- Locks a seat belt's spool by catching two ratchets at once.
- Datum: the spool's axis and the middle of its length. The axes are turned so that a locked tooth's face stands straight below the spool.
- Ratchets: root radius 18.2 mm, tip 22 mm, lying from 30.8 to 33.8 mm on each side of the middle. They can shift endways with the spool by 0.3 mm each way.
- Frame walls: from 26 to 29.5 mm on each side, with windows. The piece rocks on the windows' rear edge, 15.25 mm behind the spool's axis and 24.6 mm below it.
- Covers close the ends at 39 mm on one side and 35.5 mm on the other. The walls may lean a little.
- On the 39 mm side, a 0.8 mm wire, centred 36 mm out, must be able to hold it off the teeth.
- A feeler with two 2.9 mm studs, 18 mm apart, is fixed to it between the walls.
- A coil spring, 4.2 mm inside, presses it inward on the same side, 34 mm out and 8 mm from the rocking edge.
- Load: 3.65 kN from each ratchet.
- Yearly need: 50,000.

The load runs straight through the piece, from tooth to window edge, so a flat bar in compression is enough. From the rocking edge to the tooth is 16 mm, and that is its width at both ends.

Ratchet and wall are 4.55 mm apart, centre to centre, which bends the bar in its own plane. The moment stays the same from wall to wall, where the bar is only 10 mm wide: 3,650 x 4.55 / (2.5 x 10² / 6) = 399 MPa, and 410 MPa beside a stud hole. Soft C45 yields at about 340 MPa. The bearing faces are the harder case: 3,650 / (3.5 x 2.5) = 417 MPa on the window's edge, and up to 3,650 / (1.8 x 2.5) = 811 MPa on a tooth. So it is C45, 2.5 mm thick, blanked and hardened.

The ends reach 38.1 and 34.6 mm, 0.9 mm short of each cover, to allow for leaning walls. With bar and spool shifted fully apart, its flat edge still meets 1.8 mm of the farther ratchet, and the wire. Between the walls it carries the feeler and the bending moment, and narrows to 10 mm.

Two 3 mm holes take the studs. The spring sits on a 3.8 mm peg, half-sheared 1.5 mm out of the bar, so no extra piece is needed.

The model, in OpenSCAD:

```openscad
// Pawl bar. It rocks on its lower rear edge. A half-sheared peg holds the end of its spring.
//
// The origin is on that edge, at the middle of the spool's length. The teeth lie toward -X, the 39 mm side toward -Y and the spool toward +Z.

$fn = 96;
eps = 0.01;

PLAY = 0.2;
FRAME_T = 3.5;
FRAME_IN = 26;
FRAME_OUT = FRAME_IN + FRAME_T;
PAWL_T = 2.5;
PAWL_W = 16;
PAWL_WAIST = 10;
PAWL_FLOAT = 0.9;  // the float at each end takes up the lean of the frame's walls
STUD_Y = 9;
STUD_D = 2.9;
SEAT_U = -8;
SEAT_V = -8;
SEAT_Y = 34;
SEAT_PEG = 1.5;
LOCK_DEPTH = 9.5;
CASE_DEPTH = 6;
PAWL_SPRING = [0.4, 5, 8, 18, -SEAT_V];  // holds the pawl in its teeth up to 13 g, and too near them for the wire to slip between up to 18 g

// The diameter of the spigot that centres a coil spring.
function spigot(spring) = spring[1] - 2 * spring[0] - 2 * PLAY;

// Each corner is [x, y, radius].
function pawl_plan() =
    let (lock = PAWL_FLOAT - FRAME_OUT - LOCK_DEPTH, spring = FRAME_OUT + CASE_DEPTH - PAWL_FLOAT)
    [[0, lock, 1.5], [-PAWL_W, lock, 0.8], [-PAWL_W, -FRAME_IN, 1.3], [-PAWL_WAIST, -FRAME_IN, 1.5],
     [-PAWL_WAIST, FRAME_IN, 1.5], [-PAWL_W, FRAME_IN, 1.3], [-PAWL_W, spring, 0.8], [0, spring, 1.5]];

STUDS = [for (y = [-STUD_Y, STUD_Y]) [-PAWL_WAIST / 2, y]];

function xy(p) = [p[0], p[1]];
function unit(v) = v / norm(v);

// The outline through right-angled corners, each rounded to its own radius.
function rounded(plan) =
    let (n = len(plan), steps = $fn / 4)
    [for (i = [0 : n - 1])
        let (p = xy(plan[i]), r = plan[i][2],
             back = unit(xy(plan[(i + n - 1) % n]) - p),
             ahead = unit(xy(plan[(i + 1) % n]) - p),
             centre = p + r * (back + ahead))
        for (k = [0 : steps])
            let (a = 90 * k / steps)
            centre - r * (ahead * cos(a) + back * sin(a))];

module pawl() {
    linear_extrude(PAWL_T)
        polygon(rounded(pawl_plan()));
}

module stud_holes() {
    for (p = STUDS)
        translate([p[0], p[1], -eps])
            cylinder(d = STUD_D + 0.1, h = PAWL_T + 2 * eps);
}

module peg() {
    translate([SEAT_U, -SEAT_Y, -SEAT_PEG])
        cylinder(d = spigot(PAWL_SPRING), h = SEAT_PEG + eps);
}

difference() {
    union() {
        pawl();
        peg();
    }
    stud_holes();
    translate([0, 0, PAWL_T])
        peg();
}
```
